- A cutting bed holds cloth down by suction through a mesh belt. This part closes one end of the suction space between the belt's upper and lower runs.
- Datum: top edge and outer face of the 30 mm high steel cross bar that it is welded to. The bed's side members are 1870 mm apart. Skirts of 1.5 mm sheet on their inner faces leave 1867 mm between them; they reach from 32 to 97 mm below the datum and up to 37 mm beyond the bar's outer face.
- Upper run: underside 25 mm above the datum. Lower run, 3 mm thick: top side 70 mm below. Both move, and neither may be touched.
- Twelve upright strips, 6 mm thick and 25 mm high, lie on the bar and run out past its face, at 43, 215, 387, 559, 731 and 903 mm each side of the middle.
- The suction hopper under the lower run reaches up to 40 mm beyond the bar's outer face. The rim of its end lies 96 mm below the datum.
- Suction about 200 Pa; hot scrap and smoke.
- 300 a year.

Air must not take the short way round the end of the bed, yet the mesh has to run free on both sides. A bent strip of 1.5 mm DC01 does it above the lower run, but not below. Suction puts only 200 Pa x 1.87 m x 0.086 m = 32 N on it.

The upright leg is 86 mm high. It stops 4 mm under the upper run and 5 mm above the lower one. At the bottom, a lip turns outward for 70 mm. It covers the hopper's 40 mm beyond the bar, but it does not close the end: under the lower run, 23 mm stay open down to the hopper's rim. With the 5 mm above the run and the 4 mm over the leg, that is 32 mm x 1.87 m = 0.06 m2. At 200 Pa air comes in at about 18 m/s, and with a flow coefficient of 0.6 each end leaks some 0.65 m3/s.

The hopper's designer is therefore asked for an upright strip on the hopper's end, 1864 mm long and about 18 mm over the rim. It is held in slots and set 5 mm under the lower run once the mesh is tensioned. That leaves 14 mm open, or about 0.3 m3/s at each end, which the exhaust must draw as well.

Twelve notches, 7 mm wide and open at the top, let the strips through with 0.5 mm at each side and below. The strips can then be laid in from above after the baffle is welded on.

At 1864 mm long it clears the side members by 3 mm at each end, and their skirts by 1.5 mm. At 1867 mm it would have no clearance between the skirts. It is laser-cut, bent once, welded to the bar and coated black with the frame.

The part in CadQuery (millimetres):

```python
"""Bed baffle. Closes an end of the suction box; x = 0 is the bed's middle, y = 0 the bed bar's outer face, and z the height over the floor: the bar's top edge, the brief's datum, lies at z = 687. The lip lies over the mesh's lower run"""

import cadquery as cq

THIN = 1.5
TRAY_R = 2.5
BED_Z = 715
MESH_WIRE = 1.5
MESH_W = 1820
MESH_CHAINS = 22
ROLLER_D = 95
ROLLER_Z = BED_Z - 2 * MESH_WIRE - ROLLER_D / 2
Y_TUBE_X = 985
POST = 40
BED_SIDE = (30, 60)
BED_X = Y_TUBE_X - POST / 2 - BED_SIDE[0]
STRIP = (6, 25)
STRIP_EVERY = 2
BAFFLE_ZS = (622, 708)
BAFFLE_LIP = 70
SKIRT_GAP = 1.5  # at each end, to the skirt on the side member
BOTH = (-1, 1)


def row(pitch, count, middle=0):
    return [middle + (k - (count - 1) / 2) * pitch for k in range(count)]


MESH_CHAIN_XS = row((MESH_W - 14) / (MESH_CHAINS - 1), MESH_CHAINS)
STRIP_XS = [s * x for x in MESH_CHAIN_XS[:MESH_CHAINS // 2:STRIP_EVERY] for s in BOTH]
STRIP_TOP = ROLLER_Z + ROLLER_D / 2

low, top = BAFFLE_ZS
half = BED_X - THIN - SKIRT_GAP  # the skirts are of the same sheet
bend = TRAY_R + THIN
baffle = (
    cq.Workplane("YZ")
    .moveTo(0, top)
    .lineTo(0, low + bend)
    .tangentArcPoint((bend, low), relative=False)
    .lineTo(BAFFLE_LIP, low)
    .lineTo(BAFFLE_LIP, low + THIN)
    .lineTo(bend, low + THIN)
    .tangentArcPoint((THIN, low + bend), relative=False)
    .lineTo(THIN, top)
    .close()
    .extrude(half, both=True)
)

notch_low = STRIP_TOP - STRIP[1] - 0.5
notches = (
    cq.Workplane("XZ")
    .pushPoints([(x, (notch_low + top) / 2) for x in STRIP_XS])
    .rect(STRIP[0] + 1, top - notch_low)
    .extrude(-THIN)
)

result = baffle.cut(notches)
```
